Under each edge of a wheelchair seat runs a short rail, parallel to the frame's top rail. Two clamps tie the pair together; they have round 22 mm seats, are 20 mm wide and stand 160 mm apart, centre to centre.

An arm of the cross brace, 22 x 2 mm 6061 tube, meets the rail from below and stays fixed to it. On one side of the chair it arrives 58 mm behind the front clamp's centre, on the other 86 mm. The same rail should serve both sides.

Half of a 1,000 N rider comes on each side. Count all 500 N on one clamp. The ends lie near the rider's legs and clothes. Yearly need: 20.

The clamps fix the outside at 22 mm. The worst lever runs from the rear clamp to the brace's forward position: 160 − 58 = 102 mm. Then 500 N gives 51 N m, and a 22 x 2 mm tube with a section modulus of 577 mm³ sees 88 MPa. That falls beside the brace's weld, where aged 6061 can be allowed about 170 MPa.

So the rail is a sawn piece of 6061 tube, 210 mm long. It reaches 15 mm past the outer edge of each clamp, which leaves full grip if a clamp is set slightly off.

It has no holes. The brace is coped to its round side and can be welded at either position, so one piece fits left and right. The square-cut ends take push-in plugs, which cover the edges. Rail and brace are aged together and anodised.

CAD program (CadQuery, mm):

```python
"""Seat rail, drawn along z, which runs to the chair's rear. The clamps' centres lie at z = -250 (front) and z = -90 (rear)."""

import cadquery as cq

TUBE = 22
WALL = 2
SEAT_RAIL_SPAN = (-275, -65)

z0, z1 = SEAT_RAIL_SPAN

result = (
    cq.Workplane("XY", origin=(0, 0, z0))
    .circle(TUBE / 2)
    .circle(TUBE / 2 - WALL)
    .extrude(z1 - z0)
)
```
